The front of a pallet truck's fork is a hollow nose with sensors in it. It needs a closure above and another below.

- The fork's body is a channel 180 mm wide in 3 mm sheet. The closures start at its front end, and the upper one continues its top face.
- The nose's front wall is a 3 mm strip standing 48 mm ahead of that end, with corners rounded to 38 mm outside. Both closures meet it.
- Sensors stand out up to 6.6 mm from the strip. Pallets, walls and door frames must not hit them.
- The lower closure keeps fingers and toes out of the nose.
- The nose must find its way between a paper pallet's runners without tearing them.
- Two forks per truck, 800 closures a year.

Top and bottom need the same outline, so one flat part does both: 180 × 56 mm, laser-cut from 3 mm S235. It is welded on, and its thickness matches the fork's sheet, so the upper seam can be ground flush.

It reaches 56 mm forward where the strip stands at 48. The 8 mm overhang, above and below, covers sensors that stand out 6.6 mm, so a wall meets the steel edges first.

With the closures alone, a pallet's deck would not. It is 26 mm thick and lies 92 to 118 mm above the floor; with the forks raised, the slot between the closures is open from 75 to 139 mm, so the deck's edge would enter it and hit the sensors. The nose's designer is therefore asked for a flat bar across the slot, 25 mm high, 8 mm deep and 104 mm long, set against the strip's flat front and standing on the lower closure. The sensors' holes are to move up by 6 mm, so that the sensors begin at 102.5 mm, above the bar's top at 100 mm. That leaves no room for a seam along the top, so the bar is welded to the strip at its two ends. The deck's lowest 8 mm then meets the bar first. So does a pallet's corner, as the bar reaches 52 mm to either side of the middle and the sensors only 39 mm. The closure stays plain: its 8 mm overhang and the 104 mm straight between its front corners are the bar's seat.

The bar does this with the forks fully up. With them 8 to 21 mm lower, the deck would pass between the bar and the upper closure. The control's designer is therefore asked to let the truck drive forks first only while a limit switch reports the forks up or down. When they are down, the whole nose is below the deck.

The front corners have a 38 mm radius like the strip's. They steer the fork off a runner instead of cutting into it.

There are no holes or folds, and nothing distinguishes the two faces, so it cannot be fitted the wrong way up. Tumbling takes the laser's burr off the edges that shins and pallets meet.

The model, in build123d:

```python
"""Fork tip. One lies on the nose; a second is its sole, and keeps fingers out from below.

x runs forward from the truck's housing, so the front end of the fork's channel is at x = 584. The plate's underside is at z = 0.
"""

from build123d import *

FRAME_T = 3
FORK_W = 180
FORK_TIP_X = 640
FORK_TIP_R = 38  # leaves 104 of straight front, the seat of the nose's bar
FORK_END_X = 584


def outline(corners, r=0, inside=0):
    """A polygon with rounded corners, whichever way round it is listed; its hollow corners may have a radius of their own."""
    if sum(a[0] * b[1] - b[0] * a[1] for a, b in zip(corners, corners[1:] + corners[:1])) < 0:
        corners = corners[::-1]
    points = [Vector(*c) for c in corners]
    hollow = [b for a, b, c in zip(points[-1:] + points, points, points[1:] + points[:1]) if inside and (b - a).cross(c - b).Z < 0]
    with BuildSketch() as shape:
        Polygon(*corners, align=None)
        for radius, group in ((inside, hollow), (r, [p for p in points if p not in hollow])):
            if radius and group:
                fillet([shape.vertices().sort_by_distance(p)[0] for p in group], radius)
    return shape.sketch


def span(x0, x1, y0, y1, r=0):
    """A rectangle by its edges."""
    return outline([(x0, y0), (x1, y0), (x1, y1), (x0, y1)], r)


with BuildPart() as tip:
    with BuildSketch() as shape:
        add(span(FORK_END_X, FORK_TIP_X, -FORK_W / 2, FORK_W / 2))
        fillet(shape.vertices().group_by(Axis.X)[-1], FORK_TIP_R)
    extrude(amount=FRAME_T)

result = tip.part
```
